- Lines the hole through a robot's wrist, so that a welding torch's cable can't touch the gears or their grease.
- Datum: the output face of the wrist's last reducer. Forward is towards the tool.
- The cable is up to 45 mm thick. Keep 50 mm clear.
- Reducer: bore 55 mm. Its input turns round the liner at up to 1,300 rpm.
- Tool flange, ahead of the datum and turning with the liner: bore 53.2 mm, tool face at 11 mm. At the datum it has a recess 58 mm across and 3.1 mm deep.
- A lip seal for a 53 mm shaft sits from 124 to 132 mm behind the datum. The liner turns in it at up to 43 rpm.
- Rubbing cable, spatter, 0 to 45 °C.
- 300 a year.

Between a 50 mm passage and a 53 mm seal there is 1.5 mm for the wall, so this is a thin metal tube. It leaves 1 mm all round to the reducer's fast-turning bore.

The seal's lip runs on it at only π × 0.053 × 43 / 60 = 0.12 m/s. At that speed plain 304 will do, without hardening, and it doesn't rust where the cable rubs. I turn it from tube, and polish the seal's track to Ra 0.2 to 0.8 µm without moving along it, because the spiral that turning leaves would pump grease past the lip.

A collar 57.9 mm across and 3 mm thick sits in the flange's recess, against the reducer's face. It fixes the liner lengthwise. The recess is 0.1 mm deeper, so the flange still seats on the reducer and not on the collar. The liner is bonded into the recess and the flange's bore with gap-filling retaining compound. That makes it turn with the flange, and keeps grease from creeping round the collar to the cable.

Behind the collar the tube runs 134 mm, through the seal and 2 mm beyond. That end is tapered over 2 mm, but only down to 51.6 mm. A seal for a 53 mm shaft wants a start at about 49 mm, which the 50 mm bore rules out. So the liner goes in behind a smooth plastic cone, 49 to 51.6 mm across, which is plugged into its bore and drawn out at the rear; without it the edge can cut the lip. In front it stops 0.5 mm short of the tool face, so a tool never sits on it.

The model, in OpenSCAD:

```openscad
// J6 liner. z runs forward from the wrist centre; the reducer's output face, the brief's datum, is at z = 84.

$fn = 96;

FLANGE_X = 95;  // wrist centre to the tool face
LEAD_IN = 0.5;
FIT = 0.06;

HOLLOW_OUTPUT = 14;
TORCH_BORE = 50;
LINER_D = 53;
LINER_COLLAR = [58, 3];
WRIST_REAR = -48;
J6_PLATE_X = 70;
J6_OUTPUT_X = J6_PLATE_X + HOLLOW_OUTPUT;

CHAMFER = 0.3;  // on each square outside corner

// A liner's profile, from a lead-in for its seal to the collar that lies on the reducer's output.
module liner(rear, collar, front) {
    bore = TORCH_BORE / 2;
    r = LINER_D / 2;
    rim = (LINER_COLLAR[0] - FIT) / 2;
    top = collar + LINER_COLLAR[1];
    c = CHAMFER;

    polygon([
        [bore, rear + c], [bore + c, rear],
        [r - 0.7, rear], [r, rear + 2],
        [r, collar - LEAD_IN], [r + LEAD_IN, collar],
        [rim - c, collar], [rim, collar + c],
        [rim, top - c], [rim - c, top],
        [r, top],
        [r, front - c], [r - c, front],
        [bore + c, front], [bore, front - c]
    ]);
}

rotate_extrude()
    liner(WRIST_REAR - 2, J6_OUTPUT_X, FLANGE_X - 0.5);
```
